Inside a lopper's telescopic handle a plastic ring turns on an off-centre axle and wedges the two tubes together; this part is that axle. Its datum is the front face of the glass-filled nylon plug that holds it, with its axis 0.8 mm off the tube's.

The ring is 11.6 mm long and its hub is 10.2 mm across, with a 7.2 mm bore. It must turn freely and may not slip off the end. Below the face, the plug's seat is 6.95 mm across and 27 mm deep; a 6 mm hole runs on from it, and a cross pin blocks the way at 29.5 mm. When the handle is loaded with 300 N along its length, the wedge pushes sideways on the axle with 1 kN, centred 6 mm from the face. The axle must neither bend nor turn in the plug. Damp air reaches it. Make 120,000 a year.

The load is a cantilever: 1 kN at 6 mm gives 6 N m at the plug's face. The nylon takes up the force only gradually, so the moment still grows to about 8.9 N m some 6 mm inside the plug. A 7 mm steel pin sees 264 MPa there; a 5 mm one would see about 720 MPa and bend. Cold-heading steel C10C carries 264 MPa only as drawn wire, which yields at about 300 MPa; soft-annealed, it yields near 200 MPa and would bend. The margin is slim, so the wire must be ordered with a yield strength of at least 300 MPa and the pin not annealed afterwards. Heading forms pin and head from wire with almost no waste at this volume.

The shank goes 27 mm into the plug, 2.5 mm short of the cross pin. That length keeps the pressure on the nylon at the mouth of the seat to about 28 MPa (5 from the force, 23 from its moment). The seated end is knurled so that it holds when pressed in. Plain, it would have only 0.05 mm of press in the 6.95 mm seat, which eases as the nylon creeps, while the loaded ring drags on it with about 0.7 N m (1 kN at a friction of 0.2, on a radius of 3.5 mm). So 24 straight ridges, 14 mm long and starting 1 mm from the tip, are rolled up to 7.1 mm; they bite into the seat and still pass through the ring's bore. Standing 0.05 mm above the shank, they bear on 16.8 mm² of nylon, which at 100 MPa holds about 5.9 N m.

Above the face 12 mm is left for the 11.6 mm ring, so it turns with 0.4 mm of end play. The seated end has a chamfer of only 0.2 mm, which leaves it 6.6 mm across to land on the shoulder round the 6 mm hole; with 0.5 mm it would be as narrow as the hole, and could be pressed on until the ring's play was gone. The shoulder is just 0.3 mm wide and gives way at about 0.9 kN (5.9 mm² at 150 MPa), which pressing can exceed, so the press also has a stop at that height. A head 12 mm across and 2.5 mm thick covers the ring's hub and keeps it on. Both ends are chamfered, and the pin is zinc plated.

CAD program (CadQuery, mm):

```python
"""Lock pin. Its knurled lower end is pressed 27 mm into the plug.

z = 0 is the underside of the head, 12 mm above the plug's face; the shank runs toward -z.
"""

import cadquery as cq

CAM_D, CAM_L, CAM_SEAT, CAM_HEAD_D, CAM_HEAD_H, CAM_CHAMFER = 7, 12, 27, 12, 2.5, 0.5
CAM_END_CHAMFER = 0.2  # leaves the end 6.6 mm across, to land on the shoulder round the plug's 6 mm hole
KNURL_D, KNURL_L, KNURL_FROM, KNURL_RIDGES = 7.1, 14, 1, 24  # starts 1 mm from the tip
RIDGE = 0.6  # each ridge is a corner of a square bar, this much across corners, sunk in the shank

head = cq.Workplane("XY").circle(CAM_HEAD_D / 2).extrude(CAM_HEAD_H)

knurl = (
    cq.Workplane("XY")
    .workplane(offset=KNURL_FROM - CAM_SEAT - CAM_L)
    .polarArray((KNURL_D - RIDGE) / 2, 0, 360, KNURL_RIDGES)
    .polygon(4, RIDGE)
    .extrude(KNURL_L)
)

pin = (
    cq.Workplane("XY")
    .workplane(offset=-CAM_SEAT - CAM_L)
    .circle(CAM_D / 2)
    .extrude(CAM_SEAT + CAM_L)
    .union(head)
    .faces(">Z")
    .edges()
    .chamfer(CAM_CHAMFER)
    .faces("<Z")
    .edges()
    .chamfer(CAM_END_CHAMFER)
    .union(knurl)
)

result = pin
```
